Between the two bearings of a drone motor, something must carry a 2 kN clamping force from one inner ring to the other, so that none of it passes through the balls. The inner rings have a 10 mm bore and are 13.8 mm across, and their facing sides are 23 mm apart in a housing bore of 19 mm. Both bearings are pressed in first; the 9.99 mm shaft, with a 0.5 mm chamfer on its end, is then slid through by hand and has to find its way in blind. It turns at up to 4,200 rpm, and production takes 960 a year.

This is a sleeve, turned from 7075-T6 bar and faced to length in a collet. The length matters most: 23 mm, matched to the housing's shoulders within 0.02 mm, or the clamp would load the balls.

It is 13 mm outside, so it stays on the inner rings and clear of the seals. The bore is 10.1 mm, for a shaft that slides by hand. At the chamfered ends 43 mm² remain, and 2 kN gives 47 MPa.

Before the shaft is in, nothing holds the sleeve central. An 18 mm collar, 3 mm wide in the middle, lets it drop by only 0.5 mm in the 19 mm housing. With a 0.3 mm chamfer in the bore and 0.5 mm on the shaft, the two still meet at up to 0.85 mm of offset, so the shaft always enters.

The model, in build123d:

```python
"""Bearing spacer. Stands between the inner rings; its collar keeps it near the middle of the carrier's bore until the shaft is in."""

from build123d import *

TOWER_TOP = 38
BEARING = (10, 22, 6)
SPACER_D, SPACER_BORE, SPACER_COLLAR, SPACER_LEAD_IN = 13, 10.1, (18, 3), 0.3
BEARING_Z = (3, TOWER_TOP - BEARING[2])
SPACER_L = BEARING_Z[1] - BEARING_Z[0] - BEARING[2]

with BuildPart() as piece:
    Cylinder(SPACER_D / 2, SPACER_L)
    Cylinder(SPACER_COLLAR[0] / 2, SPACER_COLLAR[1])
    Hole(SPACER_BORE / 2)
    chamfer(piece.edges().filter_by(GeomType.CIRCLE).sort_by(SortBy.RADIUS)[:2], SPACER_LEAD_IN)

result = piece.part
```
